- Pivot for a plastic link in the crank drive that raises and lowers a drone's camera; one sits at each end of the link.
- Datum: the flat face of the crank or lug that the bush is clamped against.
- The link is 3 mm thick, lies from 4.5 to 7.5 mm off that face, and has a 5.0 mm eye. It must turn freely without wobbling.
- At one end the link sweeps over a screw head that stands 2.7 mm proud of the face.
- An M3 screw with a 7 mm washer clamps the bush.
- The link pulls with 21 N at rest and 62 N in gusts; it swings half a turn, a few times a flight.
- Damp air, no regular greasing.
- Quantity: 200 a year.

The screw should clamp metal to metal while the link stays free, so the bush must be slightly longer than the link's stack. It is turned in one chucking from 303 stainless bar, which cuts well, doesn't rust in damp air and runs dry against plastic.

A collar 4.4 mm long holds the link clear of the screw head. The journal is 4.92 mm across, which gives 0.08 mm of play in the eye. The whole bush is 7.6 mm long, so the link has 0.2 mm of end play between collar and washer. At 62 N the journal's pressure is 62 / (4.92 x 2.9) = 4.3 MPa, low for a plastic eye.

The pull acts about 6 mm off the face and tries to tip the bush. The collar is therefore 7 mm across, a broad foot for the clamped joint. The bore is 3.2 mm for the screw, and a 0.3 mm chamfer leads the link on.

The part in FreeCAD (millimetres):

```python
"""Link bush."""

import FreeCAD as App
import Part
from FreeCAD import Vector

BAY_X = 145
LIFT_Z = 152
LIFT = App.Placement(Vector(BAY_X, 22, LIFT_Z), App.Rotation(Vector(0, 0, 1), 180))
LINK_Y = -10.5
LINK_THICK = 3
ARM_Y = 21
ARM_THICK = 4


def bush_profile(shoulder):
    """A link's bush, clamped by its screw: the link runs on it with 0.08 of play, beside a collar of that length."""
    return [(1.6, 0), (3.5, 0), (3.5, shoulder), (2.46, shoulder), (2.46, shoulder + LINK_THICK - 0.1), (2.16, shoulder + LINK_THICK + 0.2), (1.6, shoulder + LINK_THICK + 0.2)]


CRANK_FACE = LIFT.Base.y - ARM_Y - ARM_THICK
CRANK_COLLAR = CRANK_FACE - LINK_Y - LINK_THICK - 0.1
profile = bush_profile(CRANK_COLLAR)

points = [Vector(x, 0, z) for x, z in profile]
face = Part.Face(Part.makePolygon(points + points[:1]))
piece = face.revolve(Vector(0, 0, 0), Vector(0, 0, 1), 360)

result = piece
Part.show(result)
```
